When a toy car's bumper is hit, this sliding piece must release the latch that keeps the car folded. Datum in mm, on the trunk that carries it: z along the trunk from the sole, y across its thickness.

It slides 2.3 toward the sole, on two fixed 4 mm bosses at z 52.6 and 61.6. The room is from y -36.3 to -34.1 where 5 mm washers close it, back to y -31 beside them, and x ±4.1 at the lower end. Below that end lies the trunk's fixed crosspiece, with its top at z 34.8. Beside the far end, the prongs that work the arms leave x ±3.7.

Folded, a fixed post enters from the front. It is 3.8 wide and fills z 38.8 to 41.1. Its barb reaches z 37.6, with a 45 degree catch face from y -34.8 to -33.6. The bumper's tail, 7 wide, rests on this piece's far end at z 88.1.

A 3 mm coil spring, 8 long, stands on the trunk at z 72 and pushes away from the sole with 2.3 N. A crash brings 50 N down to the bosses. Yearly need: 300,000.

It has to keep sliding freely, so it is moulded in acetal. It is a flat bar 2 mm thick, which suits the 2.2 mm gap.

At the lower end a loop, 5 x 5.8 mm inside, goes over the post. Its edge at z 38.6 lies 1.0 mm under the barb, and the 2.3 mm stroke clears it by 1.3. One edge has a 45 degree bevel to match the barb, so a forced pull slides it off. The other has a longer lead-in for snapping shut.

Two slots, 4.3 wide and 6.4 long, guide it on the bosses and end the stroke, so the crash load goes into the trunk there. The lower end then stands at z 34.9, 0.1 mm clear of the crosspiece. Above z 68 the bar narrows to 6.4 mm, to pass between the prongs. The spring sits in a window and is kept in place by a small tongue. The window leaves two rails of 1.4 x 2 mm, and 50 N / 5.6 mm² is 9 MPa. Ribs 1.5 mm high stiffen the long sides behind the loop.

The part in CadQuery (millimetres):

```python
"""Push bar."""

import math
import cadquery as cq

DRAFT = 1.0
PLAY = 0.2
BOSS_D = 4.0
HIP = (-30.5, 16.5)
LIFT = (-12.5, 68)
WAIST = (HIP[0] + LIFT[0], HIP[1] + LIFT[1])
BAR_Y, BAR_X, BAR_TRAVEL, BAR_TIP_Z = (-36.3, -34.3), 3.2, 2.3, WAIST[1] + 3.6
LOOP_BEVEL = 0.4
LOOP_Z, LOOP_X, LOOP_BAR, LOOP_LEAD_IN, BAR_NECK_Z = (38.6, 44.4), 3.9, 1.4, 0.6, 67
BAR_RIB_W, BAR_RIB_H, BAR_RIB_Z = 1.2, 1.5, (50, 58)  # full height to the first z, run out at the second
BAR_SCREWS_Z = (52.6, 61.6)
BAR_WINDOW_Z = (67.5, 80)
BAR_WINDOW_X = 1.8
BAR_TONGUE = 4


def both(half):
    """An outline from its left half."""
    return half + [(-x, z) for x, z in half[::-1] if x]


def box(u0, u1, v0, v1):
    return [(u0, v0), (u1, v0), (u1, v1), (u0, v1)]


def inset(points, by):
    """The counterclockwise outline with every side moved inward."""
    flat = [cq.Vector(*p) for p in points]
    sides = [b - a for a, b in zip(flat, flat[1:] + flat[:1])]
    normals = [cq.Vector(-s.y, s.x).normalized() for s in sides]
    moved = [p + (a + b) * (by / (1 + a.dot(b))) for p, a, b in zip(flat, normals[-1:] + normals, normals)]
    return [(p.x, p.y) for p in moved]


def lofted(start, end, height):
    """A ruled loft from the bar's back face, forward by the height."""
    return (
        cq.Workplane("XZ", origin=(0, BAR_Y[1], 0))
        .polyline(start).close()
        .workplane(offset=height)
        .polyline(end).close()
        .loft(ruled=True)
    )


def pad(points, draft=DRAFT):
    """An extrusion through the bar, which narrows by its draft toward the front."""
    length = BAR_Y[1] - BAR_Y[0]
    return lofted(points, inset(points, length * math.tan(math.radians(draft))), length)


(low, high), (bottom, top) = LOOP_Z, BAR_WINDOW_Z
outline = [(0, low - LOOP_BAR), (LOOP_X, low - LOOP_BAR), (LOOP_X, BAR_NECK_Z), (BAR_X, BAR_NECK_Z + 1),
           (BAR_X, BAR_TIP_Z - 1), (BAR_X - 1, BAR_TIP_Z), (0, BAR_TIP_Z)]
window = [(0, bottom), (BAR_WINDOW_X, bottom), (BAR_WINDOW_X, top), (0.55, top),
          (0.55, top - BAR_TONGUE + 0.6), (0.3, top - BAR_TONGUE), (0, top - BAR_TONGUE)]

bar = pad(both(outline)).cut(pad(box(LOOP_BAR - LOOP_X, LOOP_X - LOOP_BAR, low, high), -DRAFT))
lead_in = [(BAR_Y[0], low - LOOP_LEAD_IN), (BAR_Y[0], low + 0.1), (BAR_Y[0] + 2 * LOOP_LEAD_IN, low + 0.1)]
catch = [(BAR_Y[1], low - LOOP_BEVEL), (BAR_Y[1], low + 0.1), (BAR_Y[1] - LOOP_BEVEL - 0.1, low + 0.1)]
for bevel in (lead_in, catch):
    bar = bar.cut(cq.Workplane("YZ").polyline(bevel).close().extrude(LOOP_X - LOOP_BAR, both=True))

# ribs behind the loop's rails
end, rib_x = low - LOOP_BAR, (LOOP_X - BAR_RIB_W, LOOP_X)
rib = lofted(box(*rib_x, end, BAR_RIB_Z[1]), inset(box(*rib_x, end + 1, BAR_RIB_Z[0]), 0.05), -BAR_RIB_H)
bar = bar.union(rib).union(rib.mirror("YZ"))

# guide slots, and the spring's window with its tongue
slots = (
    cq.Workplane("XZ", origin=(0, BAR_Y[1], 0))
    .pushPoints([(0, z + BAR_TRAVEL / 2) for z in BAR_SCREWS_Z])
    .slot2D(BAR_TRAVEL + BOSS_D + PLAY / 2, BOSS_D + 1.5 * PLAY, 90)
    .extrude(BAR_Y[1] - BAR_Y[0])
)
bar = bar.cut(slots).cut(pad(both(window), -DRAFT))

result = bar
```
